We need the body of a small tracked classroom robot, 4,000 a year. Heights are from the floor; x runs rearward, y from the centre line.

- **Gearmotors:** axis at x 110, height 23.5, one inside each side. Each has a 7 mm boss and two M3 threads 17 mm apart, one above the other. Back to back they need 110 mm between their faces.
- **Front axles:** x -89.4, height 23.5, sliding 3 mm each way. Shank 4 mm with flats 3.2 mm apart; a backing plate has M3 screws 8.5 mm above and below.
- **Deck:** 128.2 mm across its flanges, with M3 screws at height 43, x -9.5 and 20.5. It should slide at least 20 mm forward.
- **Wheel hubs** begin at y 67.4.
- **Boards and leads** reach height 92 from x 0 rearward.
- **Motor plugs** at x 51 to 59, height 63.6, must be reachable from outside.
- **Power switch**, which is the stop: its knob moves between x 6.5 and 10.5 at height 71.4, on the right side, and must be reachable from outside.

Each front axle can load its side with 0.92 N m. Equipment of 0.2 kg goes on top. Keep 6 mm off the floor.

Everything hangs on two parallel sides, so I make them and the roof from one sheet: 5052-H32, 1.9 mm, laser-cut flat, folded twice and anodised. All the holes are cut in one setting.

The outer width is 132 mm. That gives the deck its 128.2 mm and leaves 1.4 mm to the hubs. The roof is at 96 mm, so its underside clears the leads by about 2 mm.

The roof is only 120 mm long, at the rear, and the walls taper forward to the axles. Their ends are rounded at 15 mm, which leaves 8.5 mm to the floor. At the axle slot about 22 mm of wall height remains: 920 / (22 x 1.9² / 6) = 70 MPa, against some 190 MPa yield.

The axle slots are 10 x 3.4 mm, so the flats can't turn. The deck's slots are 58 mm long and allow about 24 mm of travel. A round port of 18.7 mm radius, braced by a forked web, opens onto the motor plugs. The three-cornered window ahead of it opens onto the power switch. The switch moves with the deck: 12 mm forward the wall half hides its knob, and 20 mm forward it hides it, but the knob then lies ahead of the roof and is reached from above. The roof has M3 holes and a servo window for equipment.

That window takes a micro servo like the robot's own. The servo's M2 screws stand 27.8 mm apart, and so do the 2.2 mm notches; at 27 mm each screw would foul its notch by 0.3 mm. The servo hangs down to height 80. With the window's middle 8.2 mm left of the centre line, its case would reach 3.2 mm past that line and some 1.5 mm down into the radio module, which begins there. The middle is therefore 14.2 mm left, and the 22.8 mm case clears the module by 14.2 - 22.8 / 2 = 2.8 mm, wherever the deck stands.

The model, in CadQuery:

```python
"""Shell."""

import math
import cadquery as cq

LEFT, RIGHT = -1, 1
SIDES = (LEFT, RIGHT)
SHEET = 1.9  # the stock gauge nearest to 2
BEND_R = 1.9
M2_HOLE, M3_HOLE = 2.2, 3.2
CORNER_R = 1
SHARP_R = 0.4
PITCH = 9.5  # from pin to pin in a pulled track, where each pin bears on the far side of its eye
CLEAT_H = 3.65
TEETH = 13
PITCH_R = PITCH / 2 / math.sin(math.pi / TEETH)
AXLE_Z = PITCH_R + CLEAT_H
SPROCKET_X, IDLER_X = 110, -89.4
SHELL_HALF, ROOF_Z = 66, 96
ROOF_X = (0.5, 120.5)
WALL_END_R = 15
WALL_SHOULDER_Z = (89.5, 88.5)
NOTCH_AT, NOTCH_R = (99, 62), 14
WALL_SLOTS_Z, WALL_SLOT_X, WALL_SLOT_L = (43, 33.8), -6, 58
WALL_SPARE_HOLES = ((97, 85), (-71.5, 35.5), (78.5, 32), (92.5, 35))
WALL_LARGE_HOLE = (-55.5, 29.5)
PORT_AT, PORT_R = (45.7, 69), 18.7
PORT_WEB = ((26, 59.4), (47.7, 59.4), (47.7, 70.2), (52.5, 80.3), (65, 80.3), (65, 83.5), (50, 83.5), (45.3, 74), (41.3, 83.5), (37.2, 83.5), (43, 70.2), (43, 62.7), (26, 62.7))
WINDOW_X, WINDOW_Z = (-34, 21.3), (53.7, 55.8, 86.8)
LOBE_AT, LOBE_R, LOBE_FOOT_Z = (19.5, 70), 9.5, 59.5
ROOF_HOLES = [(x, s * 51) for x in (14, 24, 34, 88, 98, 108) for s in SIDES] + [(x, s * y) for x, y in ((14, 38.5), (108, 38.5), (8.5, 20.5)) for s in SIDES]
ROOF_SERVO_AT, ROOF_SERVO_WINDOW, ROOF_SERVO_NOTCH, ROOF_MOUNT_PITCH = (65.3, -14.2), (13, 25), 27.8, 49  # far enough left for the servo's case to hang beside the radio module; notches at the pitch of its screws
ROOF_OVALS = (((23.7, 0), (11, 25)), ((85.3, -8.2), (13.5, 30)))
MOTOR_HOLE_PITCH = 17
BOSS_HOLE = 7.2
AXLE_SHANK_D = 4
AXLE_SLOT = 3.4
AXLE_TRAVEL = 6  # along those slots, to set the track's slack: over half a link, so that a worn track can be shortened by one

ACROSS = 2 * (SHELL_HALF + 1)  # through both walls


def polar(r, degrees, about=(0, 0)):
    return about[0] + r * math.cos(math.radians(degrees)), about[1] + r * math.sin(math.radians(degrees))


def row(count, pitch):
    return [(k - (count - 1) / 2) * pitch for k in range(count)]


def touch(point, centre, r, hand):
    """Where a line from point touches a circle."""
    dx, dy = point[0] - centre[0], point[1] - centre[1]
    return polar(r, math.degrees(math.atan2(dy, dx) + hand * math.acos(r / math.hypot(dx, dy))), centre)


def wall_plane():
    return cq.Workplane("XZ", origin=(0, ACROSS / 2, 0))


def roof_plane():
    return cq.Workplane("XY", origin=(0, 0, ROOF_Z - SHEET))


def block(half, top, r):
    """A long block with its upper edges rounded."""
    return (
        cq.Workplane("XY")
        .box(4 * ROOF_X[1], 2 * half, top, centered=(True, True, False))
        .edges("|X and >Z")
        .fillet(r)
    )


def channel(half, top):
    """A sheet folded into an inverted U."""
    return block(half, top, BEND_R + SHEET).cut(block(half - SHEET, top - SHEET, BEND_R))


def wall_outline():
    front, rear = (IDLER_X, AXLE_Z), (SPROCKET_X, AXLE_Z)
    brow, tail = zip(ROOF_X, WALL_SHOULDER_Z)
    nose = touch(brow, front, WALL_END_R, 1)
    notch_top = touch(tail, NOTCH_AT, NOTCH_R, 1)
    share = NOTCH_R / (NOTCH_R + WALL_END_R)
    between = tuple(a + (b - a) * share for a, b in zip(NOTCH_AT, rear))
    notch_low, heel = touch(between, NOTCH_AT, NOTCH_R, -1), touch(between, rear, WALL_END_R, -1)
    return (
        wall_plane()
        .moveTo(*nose)
        .lineTo(*brow)
        .lineTo(ROOF_X[0], ROOF_Z)
        .lineTo(ROOF_X[1], ROOF_Z)
        .lineTo(*tail)
        .lineTo(*notch_top)
        .threePointArc(polar(NOTCH_R, 180, NOTCH_AT), notch_low)
        .lineTo(*heel)
        .threePointArc(polar(WALL_END_R, 0, rear), polar(WALL_END_R, 270, rear))
        .lineTo(*polar(WALL_END_R, 270, front))
        .threePointArc(polar(WALL_END_R, 180, front), nose)
        .close()
        .extrude(ACROSS)
    )


def wall_window():
    """Three-cornered window with a round lobe."""
    apex, foot = (WINDOW_X[1], WINDOW_Z[2]), (WINDOW_X[1], LOBE_FOOT_Z)
    lobe_top, lobe_low = touch(apex, LOBE_AT, LOBE_R, 1), touch(foot, LOBE_AT, LOBE_R, -1)
    return (
        wall_plane()
        .moveTo(*lobe_low)
        .lineTo(*foot)
        .lineTo(WINDOW_X[1], WINDOW_Z[0])
        .lineTo(WINDOW_X[0], WINDOW_Z[0])
        .lineTo(WINDOW_X[0], WINDOW_Z[1])
        .lineTo(*apex)
        .lineTo(*lobe_top)
        .threePointArc(polar(LOBE_R, 180, LOBE_AT), lobe_low)
        .close()
        .extrude(ACROSS)
        .edges("|Y")
        .filter(lambda e: min(abs(e.Center().x - x) for x in WINDOW_X) < 1e-4)
        .fillet(SHARP_R)
    )


def wall_port():
    """Round port for the motor leads, braced by a forked web."""
    web = wall_plane().polyline(PORT_WEB).close().extrude(ACROSS)
    return (
        wall_plane()
        .pushPoints([PORT_AT])
        .circle(PORT_R)
        .extrude(ACROSS)
        .cut(web)
        .edges("|Y")
        .filter(lambda e: abs(e.Center().z - PORT_AT[1]) > 1e-3)  # all but the seam of the circle
        .fillet(SHARP_R)
    )


def axle_slot():
    return (
        wall_plane()
        .center(IDLER_X, AXLE_Z)
        .rect(AXLE_TRAVEL + AXLE_SHANK_D, AXLE_SLOT)
        .extrude(ACROSS)
        .edges("|Y")
        .fillet(CORNER_R)
    )


def wall_holes():
    motor_holes = [(x, AXLE_Z + dz) for x in (SPROCKET_X, IDLER_X) for dz in row(2, MOTOR_HOLE_PITCH)]
    return (
        wall_plane()
        .pushPoints([(WALL_SLOT_X, z) for z in WALL_SLOTS_Z])
        .slot2D(WALL_SLOT_L, M3_HOLE)
        .pushPoints(list(WALL_SPARE_HOLES) + motor_holes)
        .circle(M3_HOLE / 2)
        .pushPoints([WALL_LARGE_HOLE, (SPROCKET_X, AXLE_Z)])
        .circle(BOSS_HOLE / 2)
        .extrude(ACROSS)
    )


def roof_holes():
    x, y = ROOF_SERVO_AT
    holes = (
        roof_plane()
        .pushPoints(ROOF_HOLES + [(x, y + dy) for dy in row(2, ROOF_MOUNT_PITCH)])
        .circle(M3_HOLE / 2)
        .pushPoints([ROOF_SERVO_AT])
        .slot2D(ROOF_SERVO_NOTCH + M2_HOLE, M2_HOLE, 90)
    )
    for at, (length, width) in ROOF_OVALS:
        holes = holes.pushPoints([at]).ellipse(length / 2, width / 2)
    return holes.extrude(2 * SHEET)


def roof_servo_window():
    """Seat for a second micro servo."""
    return (
        roof_plane()
        .center(*ROOF_SERVO_AT)
        .rect(*ROOF_SERVO_WINDOW)
        .extrude(2 * SHEET)
        .edges("|Z")
        .fillet(SHARP_R)
    )


result = (
    channel(SHELL_HALF, ROOF_Z)
    .intersect(wall_outline())
    .cut(wall_window())
    .cut(wall_port())
    .cut(axle_slot())
    .cut(wall_holes())
    .cut(roof_holes())
    .cut(roof_servo_window())
)
```
